A display frame of 196 by 136 mm is screwed flat onto the top of a robot's plastic cover, and dust and splashes must not get in under it. The frame's underside has a groove all round, 4 mm in from the edge, 6.6 mm wide and 1.3 mm deep, with an outer corner radius of 10 mm; four M3 studs at 100 by 80 mm pull the frame down until it touches the cover. At one corner the cover's flat top ends 5.8 mm inside the groove's outer edge, and rounds down from there with a radius of 15 mm. The seal for that groove is to stay with the frame when it comes off; 150 a year.

Four small studs far inside the edge can't press a hard seal evenly, so this one is soft closed-cell foam, which keeps water out even where it is squeezed lightly. It is self-adhesive on one side and stays in the groove when the frame is removed.

The foam is 2 mm thick. With the frame touching the cover, the groove leaves it 1.3 mm, a squeeze of 35 %. The corner over the cover's rounded edge gets less: under the foam's outer edge the cover lies 1 mm lower, which leaves a gap of 2.3 mm, so the outer 0.7 mm of the band hangs free there. The inner 4.9 mm still touches, squeezed by 35 % at the inner edge and by about 25 % in the middle of the band, and this soft foam seals with that.

The band is 5.6 mm wide, 0.5 mm narrower than the groove on each side, so that the foam can spread and the frame still closes fully. It measures 187 by 127 mm outside, with corners of radius 9.5, and is cut as one closed ring by laser, so there is no joint to leak.

CAD program (CadQuery, mm):

```python
"""Panel gasket."""

import cadquery as cq

PANEL_L = 196
PANEL_W = 136
PANEL_R = 14
GASKET_T = 2
GROOVE_INSET = 4
GROOVE_W = 6.6


def panel_block(inward):
    return (
        cq.Workplane("XY")
        .rect(PANEL_L - 2 * inward, PANEL_W - 2 * inward)
        .extrude(GASKET_T)
        .edges("|Z")
        .fillet(PANEL_R - inward)
    )


def panel_band(inset, width):
    return panel_block(inset).cut(panel_block(inset + width))


result = panel_band(GROOVE_INSET + 0.5, GROOVE_W - 1)
```
